We need the bar that carries the deck's edge in a desktop machine, one at the front and one at the rear, 400 a year. Measure x from mid-width and heights from the deck's underside.

The side walls are 790 mm apart, and their top flanges, level with the deck, reach 23 mm inward over the bar's ends. M4 screws come down through the deck at x = ±387.5 (the side members), -350, -234, -181, -149, -96, 142, 195, 227, 280 and 350, and reach up to 9 mm into the bar. At the front only ±387.5, -181, -149, 195 and 227 are used, at the rear only ±387.5 and the other six. At the rear, the back panel is also screwed on with M4 at x = 0 and ±260, 15 mm down.

The rear position is the tight one: 17.5 mm between the back panel and the drive motors, and fans that start 32 mm below the deck. An operator may lean on the middle of the deck with 100 N. Dry, indoors.

Stiffness has to come from height, because only 17.5 mm is free from front to back. A standard flat bar of 12 x 30 mm stands on edge, 2 mm above the fans.

In 6061 its I is 12 x 30³/12 = 27,000 mm⁴. With 100 N at the middle of the 775 mm between its end screws it bends 100 x 775³/(48 x 69,000 x 27,000) = 0.5 mm, which a deck edge can bear.

The bar is sawn to 788 mm, so it goes between the walls with 1 mm at each end. The flanges leave only 744 mm open above, so it slides in under them from the front or the rear, before the base is closed there. Nothing else is cut; the rest is threads, tapped in a jig. The twelve from above are blind, 11 mm deep, for screws that reach 9 mm. The three for the back panel go right through the 12 mm. At the front these and six of the others stay empty, at the rear four, so that one bar serves both places.

CAD program (CadQuery, mm):

```python
"""Cross member."""

import cadquery as cq

PITCH = {3: 0.5, 4: 0.7, 5: 0.8, 6: 1, 8: 1.25}
DECK_HALF = 372
STRIP_X = 387.5
DECK_SCREW_IN = 22
INNER_HALF = 394
CROSS_W = 12
CROSS_H = 30
PANEL_SCREWS_X = (-260, 0, 260)
TABLE_X = {1: -165, 2: 211}
CHANNEL_HALF = 47
CHANNEL_SCREW_U = 16

CHANNEL_SCREWS_X = [x + k * CHANNEL_SCREW_U for x in TABLE_X.values() for k in (-1, 1)]
DECK_EDGES = {-1: (-DECK_HALF, TABLE_X[1] - CHANNEL_HALF), 0: (TABLE_X[1] + CHANNEL_HALF, TABLE_X[2] - CHANNEL_HALF), 1: (TABLE_X[2] + CHANNEL_HALF, DECK_HALF)}
DECK_SCREWS_X = {s: (x0 + DECK_SCREW_IN, x1 - DECK_SCREW_IN) for s, (x0, x1) in DECK_EDGES.items()}
CROSS_SCREWS = [(x, 0) for x in (-STRIP_X, STRIP_X, *CHANNEL_SCREWS_X, *sum(DECK_SCREWS_X.values(), ()))]


def make_cross_member():
    """Carries the front or the rear edge of the deck."""
    return (
        cq.Workplane("XY", origin=(0, 0, -CROSS_H))
        .box(2 * INNER_HALF, CROSS_W, CROSS_H, centered=(True, True, False))
        # A thread at its major diameter; a blind one is drilled three pitches deeper.
        .faces(">Z")
        .workplane(origin=(0, 0, 0))
        .pushPoints(CROSS_SCREWS)
        .cboreHole(4 - PITCH[4], 4, 11, 11 + 3 * PITCH[4])
        .faces("<Y")
        .workplane(origin=(0, 0, -CROSS_H / 2))
        .pushPoints([(x, 0) for x in PANEL_SCREWS_X])
        .hole(4)
    )


result = make_cross_member()
```
